This is the cover for the trim weights under a blimp's nose. It hides them, and the crew takes it off with one screwdriver.

Measure heights outward from the hull's skin, on the pod's axis.

- The skin is rounded to a radius of 260 mm. A seam 4 mm high passes under the cover's edge.
- The pod's rim is 64.8 mm across and ends at height 7.5. It should centre the cover.
- A post on the axis ends at height 30.7 in a flat 10.5 mm across, with an M3 thread.
- The screw is M3x6, with a pan head 5.6 mm wide and 2.4 mm high. It shouldn't stand proud.
- Washers of 24 mm diameter fill the space round the post.

It carries no load beyond handling and must be very light. White, indoor use, 100 a year.

A closed, light, drafted cup suits vacuum forming: the tool is cheap enough for 100 a year, and polystyrene forms well at 0.3 mm.

The cup is 66 mm across at its mouth and reaches height 34. Its side leans 3 degrees so that it leaves the tool, and a 10 mm radius softens the outer edge. The mouth is trimmed level at height 4.5. The skin falls away by 2 mm at the cup's edge, so the mouth clears the seam by about 2.5 mm. It has 0.3 mm of play round the pod's rim at the mouth, and the draft closes this to about 0.16 mm near the rim's top, so the cup centres itself.

In the middle a dimple goes 3 mm down, so its underside lands on the post at 30.7. The screw's head, 2.4 mm high, sits 0.6 mm below the top. The drilled hole is 3.4 mm.

The model, in build123d:

```python
"""Pod cap. It slips over the pod's rim, and its dimple is screwed down on the post."""

import math
from build123d import *

SEAM = 4  # welded flange round the upright middle plane
POD_D = 66
POD_HEIGHT = 34
POD_EDGE = 10
CAP_MOUTH = SEAM + 0.5
CAP_WALL = 0.3
CAP_DRAFT = 3
DIMPLE_D, DIMPLE_FLOOR_D, DIMPLE_DEPTH, CAP_HOLE = 18, 11, 3, 3.4  # for the screw's head
POD_SCREW_SEAT = POD_HEIGHT - DIMPLE_DEPTH


def tan(degrees):
    return math.tan(math.radians(degrees))


def cap_body(inset, foot):
    """The cap's drafted form, less an inset all round, down to the height foot."""
    top, floor, side = POD_HEIGHT - inset, POD_SCREW_SEAT - inset, lambda z: (POD_D / 2 - inset - (z - CAP_MOUTH) * tan(CAP_DRAFT), z)
    lip, toe = ((d / 2 + inset / 3, z) for d, z in ((DIMPLE_D, top), (DIMPLE_FLOOR_D, floor)))
    with BuildPart() as cap:
        with BuildSketch(Plane.XZ) as section:
            Polygon((0, foot), side(foot), side(top), lip, toe, (0, floor), align=None)
            for corner, radius in ((side(top), POD_EDGE - inset), (lip, 2 - inset), (toe, 2 + inset)):
                fillet(section.vertices().sort_by_distance((*corner, 0))[0], radius)
        revolve(axis=Axis.Z)
    return cap.part


with BuildPart() as cap:
    add(cap_body(0, CAP_MOUTH))
    add(cap_body(CAP_WALL, 0), mode=Mode.SUBTRACT)
    Hole(CAP_HOLE / 2)

result = cap.part
```
